Design the case that holds motor and gear train of a robot vacuum cleaner's right wheel, 100,000 a year. The datum is the axle's axis in the motor's face, x rearward, y down, z outboard. The motor sits at (-39.7, 3.2) with a 6.5 mm boss and M2.5 threads, 3 deep, at (-33.3, 8.8) and (-46.1, -2.4). Steel pins of 2 mm stand at (-28.9, -9.2) and (-12.5, -11.2); the first one's 28.7 mm gear starts at z 3.0, the second one's with a 3.9 mm hub at z 2.5 and its 28.7 mm teeth at z 6.5, and a 26.6 mm gear turns on the axle. The axle's inner bush is 6 mm across and 2.5 long under a 9 mm flange seated at z 2. A cover closes the case at z 16.5 with 2.2 mm screws at (14.7, -10.3), (-37.9, -24.7) and (-20, 13.5). A chassis boss ends at y 10 under x -57.5, z 4, for a 2.9 mm screw. Treading on the robot puts 120 N on the bush; hair and dust must stay out.

A closed tub follows the gears: arcs of 15 mm radius round axle and pins leave at least 0.5 mm beside the largest teeth. It is moulded in ABS and opens only outboard, so all gear seats come from one core and keep their centre distances.

The floor is 2 mm thick and the side wall 1.4 to 1.7 mm. The pins press into blind holes, closed by 1.3 mm caps on the motor's side, so no grease leaks there. Low bosses round them stop 0.15 mm short of the gears and take their thrust.

The bush's seat is deepened to 2.5 mm by a ring on the back. Under 120 N it sees 120/(6 × 2.5) = 8 MPa. The motor screws' heads are sunk 0.5 mm, so a 4 mm screw gets 2.5 mm of thread, one diameter.

Three 5 mm posts in the wall take the cover's screws, and one lug, 2.8 to 3 mm thick, stands on the chassis boss.

The part in build123d (millimetres):

```python
"""Right gear case."""

import math
from build123d import *

WALL = 2
RIB_DRAFT = 0.6
COVE = 0.8
BIG_HOLE = 3.2
SMALL_PILOT = 1.7
SMALL_BOSS = 5
SIDES = (-1, 1)  # left, right
PINION, SPUR = (0.5, 10, 0.35), (0.5, 56, -0.35)
LAST_PINION, LAST_SPUR = (0.6, 13, 0.3), (0.6, 43, -0.3)
PIN_D = 2
STAGE = PINION[0] * (PINION[1] + SPUR[1]) / 2
LAST_STAGE = LAST_PINION[0] * (LAST_PINION[1] + LAST_SPUR[1]) / 2
FIRST_Z = (0.5, 3.5, 7.7)
THRUST_D = 3.6
GEAR_Z, GEAR_ROOM, GEAR_WALL = 2.5, 15, 1.6  # from the motor's face; radius and wall of the cases
WHEEL_D = 60
AXLE_Z = WHEEL_D / 2
CASE_H = 16.5
TRAIN_ANGLES = (138, 187, 229)  # from the axle to the second pin, the first pin and the motor
CASE_SCREWS = [(14.7, 10.3), (-37.9, 24.7), (-20, -13.5)]
FOOT_Z, FOOT_T, FOOT_W = 20, 3, 8
CASE_FOOT_X = -57.5
INNER_BUSH = (3, 6, 2.5, 9, 1.5)
WHEEL_MOTOR = (24.4, 30.8, 6.5, 1.7, 2, (8.5, 0), 2.5, 1.5, 4.2)
MOTOR_SINK = 0.5
CUT = Mode.SUBTRACT


def slope(angle):
    return math.tan(math.radians(angle))


def polar(r, angle, about=(0, 0)):
    return about[0] + r * math.cos(math.radians(angle)), about[1] + r * math.sin(math.radians(angle))


PIN_2 = polar(LAST_STAGE, TRAIN_ANGLES[0])
PIN_1 = polar(STAGE, TRAIN_ANGLES[1], PIN_2)
MOTOR_AT = polar(STAGE, TRAIN_ANGLES[2], PIN_1)
MOTOR_TURN = TRAIN_ANGLES[2] - 270  # its screws stand clear of the first gear


def taper(sketch, z0, z1, draft=RIB_DRAFT, mode=Mode.ADD):
    """The sketch, drawn at z0 and extruded to z1, shrinking by the draft."""
    solids = [Solid.extrude_taper(f if f.normal_at().Z > 0 else -f, (0, 0, abs(z1 - z0)), draft) for f in sketch.faces()]
    add([(s if s.center().Z * (z1 - z0) > 0 else s.mirror(Plane.XY)).translate((0, 0, z0)) for s in solids], mode=mode)


def rib(x0, x1, y0, y1, root, tip, draft=RIB_DRAFT, mode=Mode.ADD):
    """A drafted block from its root to its tip, where it has the given sizes."""
    grow = 2 * abs(tip - root) * slope(draft)
    taper(Face.make_rect(abs(x1 - x0) + grow, abs(y1 - y0) + grow).translate(((x0 + x1) / 2, (y0 + y1) / 2, 0)), root, tip, draft, mode)


def post(d, root, tip, draft=RIB_DRAFT, mode=Mode.ADD):
    """A round post or cored hole from its root to its tip, where it is d across."""
    plane = Plane((0, 0, root), x_dir=(1, 0, 0), z_dir=(0, 0, tip - root))
    high = abs(tip - root)
    add(Solid.make_cone(d / 2 + high * slope(draft), d / 2, high, plane) if draft else Solid.make_cylinder(d / 2, high, plane), mode=mode)


def bore(d, mouth, end, lead=0.3):
    """A parallel hole with a lead-in at its mouth."""
    post(d, mouth, end, 0, CUT)
    if lead:
        post(d, mouth, mouth + math.copysign(lead, end - mouth), 45, CUT)


def pilot(d, mouth, end):
    """The drafted hole for a thread-forming screw, d across at its mouth."""
    post(d - 2 * abs(end - mouth) * slope(RIB_DRAFT), mouth, end, mode=CUT)
    post(d - 0.02, mouth, mouth + math.copysign(0.3, end - mouth), 45, CUT)


def edges_at(part, z, tolerance=0.01):
    """The edges that lie at height z."""
    return ShapeList(edge for edge in part.edges() if all(abs((edge @ f).Z - z) < tolerance for f in (0, 0.5, 1)))


def bush_seat(bush, mouth):
    bore(bush[1] - 0.08, mouth, mouth - bush[2])


def hull(*circles):
    """The outline of a belt round circles (x, y, r), given anticlockwise."""
    pairs = list(zip(circles, circles[1:] + circles[:1]))
    out = [math.degrees(math.atan2(b[1] - a[1], b[0] - a[0]) - math.acos((a[2] - b[2]) / math.dist(a[:2], b[:2]))) for a, b in pairs]
    with BuildSketch() as outline:
        with BuildLine():
            for k, (a, b) in enumerate(pairs):
                middle = out[k - 1] + (out[k] - out[k - 1]) % 360 / 2
                ThreePointArc(*[polar(a[2], angle, a) for angle in (out[k - 1], middle, out[k])])
                Line(polar(a[2], out[k], a), polar(b[2], out[k], b))
        make_face()
    return outline.sketch


def gear_room(grow=0):
    return hull((0, 0, GEAR_ROOM + grow), (*PIN_2, GEAR_ROOM + grow), (*PIN_1, GEAR_ROOM + grow), (*MOTOR_AT, 11.8 + grow))


def motor_screws():
    return [polar(s * WHEEL_MOTOR[5][0], MOTOR_TURN, MOTOR_AT) for s in SIDES]


def unit_foot(x, root, screw_z):
    """A lug that stands on a boss of the chassis, with the hole for its screw."""
    seat = FOOT_Z - AXLE_Z
    rib(x + math.copysign(3.8, x), x - math.copysign(11, x), seat + 0.08, seat + FOOT_T - 0.08, root, screw_z + FOOT_W / 2)
    with Locations(Location((x, seat + FOOT_T / 2, screw_z), (90, 0, 0))):
        Cylinder(BIG_HOLE / 2, FOOT_T + 0.5, mode=CUT)


def make_left_gear_case():
    with BuildPart() as case:
        taper(gear_room(GEAR_WALL), 0, CASE_H)
        unit_foot(CASE_FOOT_X, 0, FOOT_W / 2)
        taper(gear_room(), CASE_H, WALL, mode=CUT)
        fillet(edges_at(case, WALL), COVE)
        with Locations(*CASE_SCREWS):
            post(SMALL_BOSS, 0, CASE_H)
            pilot(SMALL_PILOT, CASE_H, 3)
        for at, d, thrust in ((PIN_1, THRUST_D, GEAR_Z + FIRST_Z[0] - 0.15), (PIN_2, 4, GEAR_Z - 0.15)):
            with Locations(at):
                post(d, WALL, thrust, 0)
                post(4.4, 0, -1.3, 0)
                bore(PIN_D, thrust, 0, 0.2)
        post(INNER_BUSH[1] + 4, 0, WALL - INNER_BUSH[2], 0)
        bush_seat(INNER_BUSH, WALL)
        with Locations(MOTOR_AT):
            bore(6.6, 0, WALL)
        with Locations(*motor_screws()):
            bore(2.8, 0, WALL, 0)
            bore(5.4, WALL + COVE, WALL - MOTOR_SINK, 0)
    return case.part


with BuildPart() as case:
    add(make_left_gear_case())
    mirror(about=Plane.XZ, mode=Mode.REPLACE)

result = case.part
```
